- Root of a folding drone arm: holds the tube, turns on the hinge, is caught by a latch. Datum: pivot axis; x outward, z up, arm level.
- Hinge: fork 20.8 mm wide inside, 3 mm pivot screw. Stop faces at x -4, above z 14, more than 8.2 mm off centre. Fold stops at x -1, z -7 to -11, equally far off centre, for 87 degrees down.
- Plate above: underside at z 25.5, ending at x -3.5.
- Tube: 18 mm outside, 16 mm bore, axis at z 15, end at x -2; a 2.6 mm hole below, 6.75 mm from its end.
- Latch bar: 4.2 mm, across, sprung outward, locked at x -17, z 18.5; frees the arm 4 mm further in. Its spring lies on the centre line, 4.6 mm thick.
- Three motor leads leave the tube inward.
- Loads: 15 N up at x 193.5; 34 N at the latch. No play allowed.
- Outdoors, light. 1,800 a year.

Pivot, stop faces and latch flank have to agree, so they are cut in one set-up from 6061-T6, which is then anodised.

The sleeve is bored 18.1 mm, leaving 0.05 mm of epoxy round the tube, and holds it over 23.5 mm. An M2.5 screw from below enters the tube's hole and stops it turning.

Two hooks, each 3 mm thick, reach inward on either side of the spring. Their upper flank slopes 5 degrees, so the sprung bar wedges on it and takes up play. Their lower front is a ramp that pushes the bar back when the arm is lifted.

Below the sleeve two lugs carry the pivot, and a flat heel meets the fold stops. A 15 x 7.4 mm opening in the root face lets the leads out. The channel between the lugs, a pocket and two grooves save weight.

The part in FreeCAD (millimetres):

```python
"""Arm socket."""

from math import cos, radians, sin, tan
import FreeCAD as App
import Part
from FreeCAD import Vector

WHEELBASE = 600
M25 = 2.5
LEAD_IN = 0.4
PIVOT_R = 106.5  # from the frame's centre
PIVOT_D = 3
FOLD = 87  # degrees down, where the heel meets the fold stops
ARM_UP = 15  # tube axis above the pivot
FACE_X = -4  # where socket and bracket meet
STOP_X = -1
STOP_Z = (-7, -11)
BAR_X, BAR_Z = -17, 18.5  # locked
BAR_D = 4.2
WEDGE = 5  # self-locking slope of the hooks' flank; flanks, ramps and slots get PTFE grease at assembly
SOCKET_HALF, SOCKET_MOUTH, SOCKET_FLOOR = 10.3, 21.5, -2
SOCKET_BORE = 18.1  # 0.05 of epoxy all round the tube
BELLY_Z = 4.5  # at the mouth
LUG_Z, LUG_R, LUG_CHIN = -3.8, 4.2, (1.7, 4.3)  # the lugs round the pivot, and their slope up to the heel
CHANNEL_HALF, CHANNEL_Z = 8, 2  # between the lugs; the tube screw's tip ends flush with the tube's bore
RELIEF_X, RELIEF_Z = (8, 20), 4.6  # a pocket in the belly saves weight
GROOVE_X, GROOVE_W, GROOVE_Z = (-2, 20), 3.2, 6  # and so does a groove along each lug
HOOK_IN, HOOK_OUT, HOOK_TIP, HOOK_BOTTOM, HOOK_ROOT_R = 3.7, 6.7, -20, 6, 3.3
HOOK_RAMP = ((-20.5, 12.5, 3), (-14.5, HOOK_BOTTOM, 5))  # pushes the bar back as the arm rises
HOOK_HOLE_AT, HOOK_HOLE_D = (-12.5, 11.5), 5.5
WIRE_WAY_L = 15
FLUTE, FLUTE_W, FLUTE_DEPTH = ((6.5, 2.5), (9.8, 9)), 1.6, 0.4
TUBE_L = 164
CLAMP_X = (-44.5, -32)
CLAMP_SCREW_X = sum(CLAMP_X) / 2
MOTOR_X = WHEELBASE / 2 - PIVOT_R
TUBE_HOLE_END = SOCKET_FLOOR + TUBE_L - MOTOR_X - CLAMP_SCREW_X
TUBE_SCREW_X = SOCKET_FLOOR + TUBE_HOLE_END  # from below, against twisting
X, Y, Z = Vector(1, 0, 0), Vector(0, 1, 0), Vector(0, 0, 1)


def turned(x, y, angle):
    c, s = cos(radians(angle)), sin(radians(angle))
    return x * c - y * s, x * s + y * c


def outline(corners):
    """A face in the XZ plane through corners (x, z, radius)."""
    points = [Vector(x, 0, z) for x, z, _ in corners]
    bends = []
    for before, point, after, corner in zip(points[-1:] + points[:-1], points, points[1:] + points[:1], corners):
        radius = corner[2]
        if radius:
            a, b = (before - point).normalize(), (after - point).normalize()
            half = a.getAngle(b) / 2
            reach = radius / tan(half)
            middle = point + (a + b).normalize() * (radius / sin(half) - radius)
            bends.append((point + a * reach, middle, point + b * reach))
        else:
            bends.append((point, None, point))
    edges = []
    for last, (start, middle, end) in zip(bends[-1:] + bends[:-1], bends):
        edges.append(Part.LineSegment(last[2], start).toShape())
        if middle is not None:
            edges.append(Part.Arc(start, middle, end).toShape())
    return Part.Face(Part.Wire(edges))


def slot(a, b, width, depth):
    """A solid slot with its round ends centred on a and b, extruded by the vector depth."""
    along = (b - a).normalize() * (width / 2)
    across = along.cross(Vector(depth).normalize())
    return Part.Face(Part.Wire([
        Part.LineSegment(a + across, b + across).toShape(),
        Part.Arc(b + across, b + along, b - across).toShape(),
        Part.LineSegment(b - across, a - across).toShape(),
        Part.Arc(a - across, a - along, a + across).toShape(),
    ])).extrude(depth)


def flank(x):
    """Height of the hooks' flank, which lies against the underside of the locked bar."""
    return BAR_Z - BAR_D / 2 / cos(radians(WEDGE)) + (x - BAR_X) * tan(radians(WEDGE))


def socket_side():
    """The socket without its hooks. The flat heel lies on the bracket's feet when the arm is folded."""
    lug = [(FACE_X, LUG_Z, LUG_R), (LUG_CHIN[0], LUG_Z, 3)]
    heel = [(*turned(STOP_X, -LUG_CHIN[1], FOLD), HOOK_ROOT_R), (*turned(STOP_X, STOP_Z[1] - 0.5, FOLD), 2)]
    top = ARM_UP + SOCKET_HALF + 1  # clear of the round top
    return outline([(FACE_X, top, 0), *lug, *heel, (SOCKET_MOUTH, BELLY_Z, 0), (SOCKET_MOUTH, top, 0)])


def hook_side():
    root, top = FACE_X + 1, flank(FACE_X)
    return outline([(root, top + HOOK_ROOT_R, 0), (FACE_X, top + HOOK_ROOT_R, 0), (FACE_X, top, HOOK_ROOT_R), (HOOK_TIP, flank(HOOK_TIP), 1.5), *HOOK_RAMP,
                    (FACE_X, HOOK_BOTTOM, HOOK_ROOT_R), (FACE_X, CHANNEL_Z, 0), (root, CHANNEL_Z, 0)])


side, hook = socket_side(), hook_side()

left, right = Vector(FACE_X, -SOCKET_HALF, ARM_UP), Vector(FACE_X, SOCKET_HALF, ARM_UP)
front = Part.Wire([
    Part.Arc(right, Vector(FACE_X, 0, ARM_UP + SOCKET_HALF), left).toShape(),
    *Part.makePolygon([left, left - Z * (2 * ARM_UP), right - Z * (2 * ARM_UP), right]).Edges,
])
socket = Part.Face(front).extrude(X * (SOCKET_MOUTH - FACE_X))
side.translate(Y * (-2 * SOCKET_HALF))
socket = socket.common(side.extrude(Y * (4 * SOCKET_HALF)))

hook_hole = Part.makeCylinder(HOOK_HOLE_D / 2, 4 * SOCKET_HALF, Vector(HOOK_HOLE_AT[0], -2 * SOCKET_HALF, HOOK_HOLE_AT[1]), Y)
hooks = [hook.translated(Y * y).extrude(Y * (HOOK_OUT - HOOK_IN)).cut(hook_hole) for y in (-HOOK_OUT, HOOK_IN)]
socket = socket.multiFuse(hooks).removeSplitter()

# leaves two lugs
channel = Part.makeBox(3 * SOCKET_MOUTH, 2 * CHANNEL_HALF, ARM_UP,
                       Vector(-1.5 * SOCKET_MOUTH, -CHANNEL_HALF, CHANNEL_Z - ARM_UP))
socket = socket.cut(channel)

relief = Part.makeBox(RELIEF_X[1] - RELIEF_X[0], 2 * CHANNEL_HALF, RELIEF_Z - CHANNEL_Z,
                      Vector(RELIEF_X[0], -CHANNEL_HALF, CHANNEL_Z))
upright = [e for e in relief.Edges if e.BoundBox.XLength < 0.01 and e.BoundBox.YLength < 0.01]
socket = socket.cut(relief.makeFillet(GROOVE_W / 2, upright))

for sign in (-1, 1):
    y = sign * (CHANNEL_HALF - GROOVE_W / 2)
    socket = socket.cut(slot(Vector(GROOVE_X[0] + GROOVE_W / 2, y, CHANNEL_Z), Vector(GROOVE_X[1] - GROOVE_W / 2, y, CHANNEL_Z),
                             GROOVE_W, Z * (GROOVE_Z - CHANNEL_Z)))

socket = socket.cut(Part.makeCylinder(SOCKET_BORE / 2, SOCKET_MOUTH - SOCKET_FLOOR, Vector(SOCKET_FLOOR, 0, ARM_UP), X))
socket = socket.cut(Part.makeCone(SOCKET_BORE / 2, SOCKET_BORE / 2 + LEAD_IN, LEAD_IN,
                                  Vector(SOCKET_MOUTH - LEAD_IN, 0, ARM_UP), X))

# way for the motor wires
reach = WIRE_WAY_L / 2 - HOOK_IN
socket = socket.cut(slot(Vector(FACE_X, 0, ARM_UP - reach), Vector(FACE_X, 0, ARM_UP + reach),
                         2 * HOOK_IN, X * (SOCKET_FLOOR - FACE_X)))

for sign in (-1, 1):
    start, end = [Vector(x, sign * SOCKET_HALF, z) for x, z in FLUTE]
    socket = socket.cut(slot(start, end, FLUTE_W, Y * (-sign * FLUTE_DEPTH)))

socket = socket.cut(Part.makeCylinder(PIVOT_D / 2, 4 * SOCKET_HALF, Vector(0, -2 * SOCKET_HALF, 0), Y))
socket = socket.cut(Part.makeCylinder(M25 / 2, ARM_UP - CHANNEL_Z, Vector(TUBE_SCREW_X, 0, CHANNEL_Z)))

result = socket.removeSplitter()
Part.show(result)
```
